As a furnace lid comes down, an upright pin leads it into place, and this part holds that pin beside the retort's flange; 40 are needed a year. The flange is stainless steel, 690 mm in radius and 28 mm thick; the pin's axis lies 100 mm outside its rim, and the pin's 34 mm collar must seat 5 mm below the flange's sealing face, with an M20 stud and two nuts beneath. The lid swings on a column 1,960 mm from the pin, and a 200 N push at the end of its handle, 2,280 mm from the column, puts 200 × 2,280 / 1,960 = 233 N sideways on the pin, at worst at its tip, 142 mm above the collar's seat.

A flat tongue from the flange's rim to the pin is enough. Its root is cut to the flange's 690 mm radius, so it meets the rim closely and can be welded all round.

It is 16 mm thick. With its top 5 mm below the sealing face, it leaves 7 mm of rim beneath, so there is room for a weld on both sides and none stands above the face that the lid closes on.

The tongue is 56 mm wide and ends in a half circle about the pin, which leaves 11 mm round the collar. A push at the pin's tip twists it with 233 × 150 = 35 N m, and 35,000 / (0.27 × 56 × 16²) is 9 MPa. Bending sideways at the root adds only about 3 MPa.

The hole is 20.2 mm, a close fit on the M20 stud, so the pin stays where it is set. I use 304 to match the flange. The outline and hole are profile-cut from plate, with no bends.

The part in FreeCAD (millimetres):

```python
"""Pin bracket.

The origin lies on the pin's axis at the tongue's underside, 21 mm below the
flange's sealing face; z points up, and the flange's axis is at x = -790.
"""

import math

import FreeCAD as App
import Part
from FreeCAD import Vector

FLANGE_R = 690
GUIDE_PIN_X = 790
GUIDE_PIN_THREAD = 20
EAR_W = 56
EAR_T = 16

root_r = FLANGE_R
hole = GUIDE_PIN_THREAD + 0.2

half_w = EAR_W / 2
corner_x = math.sqrt(root_r**2 - half_w**2) - GUIDE_PIN_X

root_bottom = Vector(corner_x, -half_w, 0)
root_top = Vector(corner_x, half_w, 0)
ear_bottom = Vector(0, -half_w, 0)
ear_top = Vector(0, half_w, 0)

outline = Part.Wire([
    Part.LineSegment(root_bottom, ear_bottom).toShape(),
    Part.Arc(ear_bottom, Vector(half_w, 0, 0), ear_top).toShape(),
    Part.LineSegment(ear_top, root_top).toShape(),
    Part.Arc(root_top, Vector(root_r - GUIDE_PIN_X, 0, 0), root_bottom).toShape(),
])

part = Part.Face(outline).extrude(Vector(0, 0, EAR_T))
part = part.cut(Part.makeCylinder(hole / 2, EAR_T))

result = part
Part.show(result)
```
